A robot's screen nods 60 degrees each way on a metal fork, and this cover hides one leg of the fork and half of the gap behind the screen, so that fingers stay out. From the tilt axis and the middle of the neck, the neck's nose is 28 mm in radius and ends at x 31; the leg lies outside it from x 32.5 to 34.8, 52 mm high, with screw heads out to x 36.5 and lugs 23.5 mm from the axis. On the robot's right a 6 mm stop pin, pressed into the neck 20 mm behind the axis, reaches out between the lugs to 36.2 mm from the middle, and the cover keeps it from creeping out. Behind the nose the neck's underside slopes down, to 29 mm below the axis at 29 mm behind it. The screen's flat back is 33 mm ahead of the axis, with M2.5 threads at x 44.5, 13 mm above and below. The cover moves with the screen and carries only knocks. The same piece must serve both sides, 200 a year.

One piece can serve left and right if it is the same above and below the axis, because it then only has to be turned over. So I draw it symmetrical in height.

It is a shallow cap in PA12 with 2 mm walls, printed from powder with its cheek down. The cheek's inner face is at x 37.5, 1 mm outside the screw heads and 1.3 mm outside the stop pin's end. Its rear end is rounded to 28 mm, in line with the neck's nose, and leaves 26 mm inside, clear of the fork's lugs. The cap starts at x 32, so it passes the nose with 1 mm to spare at any tilt.

Two thin wings reach in to the middle, above and below the fork, where they meet those of the other cover. They reach 15 mm back from the screen and leave 5.5 mm to the neck's nose; 10 mm deep, they would leave 8.4 mm, and a small finger could get in and be nipped. They still clear the neck's underside by 2.5 mm at full tilt. But there the lower wing can nip a finger held under the neck, with 90 N at the tilt servo's peak of 3 N m. So the servo must also be held to 1.2 N m, which I ask of the tilt drive's designer: the screen's weight and its friction brake ask 0.9 N m together, and the wing then presses with 36 N at most, a pinch but no injury. A foot 3.5 mm thick lies on the screen's back, outside the cheek, so both screws can be reached from behind.

The model, in CadQuery:

```python
"""Tilt shroud. Covers one leg of the fork, and half of the gap between head and neck."""

import cadquery as cq

SIDES = (1, -1)  # above and below the tilt axis
TILT_Y = -117
FACE_Y = -175
NOSE_R = 28
NOSE_X = 31
FORK_H = 52
SHROUD_X, SHROUD_SCREWS = 39.5, [(44.5, z) for z in (-13, 13)]
HEAD_T = 25
HEAD_BACK = FACE_Y + HEAD_T - TILT_Y  # the head's back, seen from the tilt axis
CLEAR = {2: 2.4, 2.2: 2.6, 2.5: 2.9, 3: 3.4, 4: 4.5, 5: 5.5, 6: 6.6, 8: 9}

high = FORK_H / 2 + 2.5


def side(inset, x1):
    """The shroud's side, with a round nose, from the fork out to x1."""
    return (
        cq.Workplane("YZ", origin=(NOSE_X + 1, 0, 0))
        .polyline([
            (HEAD_BACK, inset - high - 2),
            (NOSE_R - inset, inset - NOSE_R - 1),
            (NOSE_R - inset, NOSE_R + 1 - inset),
            (HEAD_BACK, high + 2 - inset),
        ])
        .close()
        .extrude(x1 - NOSE_X - 1)
        .edges("|X and >Y")
        .fillet(NOSE_R - inset)
    )


shroud = side(0, SHROUD_X).faces(">X").edges("not <Y").fillet(2)
shroud = shroud.cut(side(2, SHROUD_X - 2))

for s in SIDES:
    # this deep, the wings keep fingers from the neck's nose
    wing = cq.Workplane(origin=(0.2, HEAD_BACK, s * (high + 0.7))).box(
        NOSE_X + 2 - 0.2, 15, 2, centered=(False, False, True)
    )
    shroud = shroud.union(wing)

flange = (
    cq.Workplane("XZ", origin=(0, HEAD_BACK + 3.5, 0))
    .moveTo(SHROUD_X + 4, 0)
    .rect(12, 38)
    .extrude(3.5)
    .edges("|Y")
    .fillet(1.9)
    .pushPoints(SHROUD_SCREWS)
    .circle(CLEAR[2.5] / 2)
    .cutBlind(3.5)
)

result = shroud.union(flange)
```
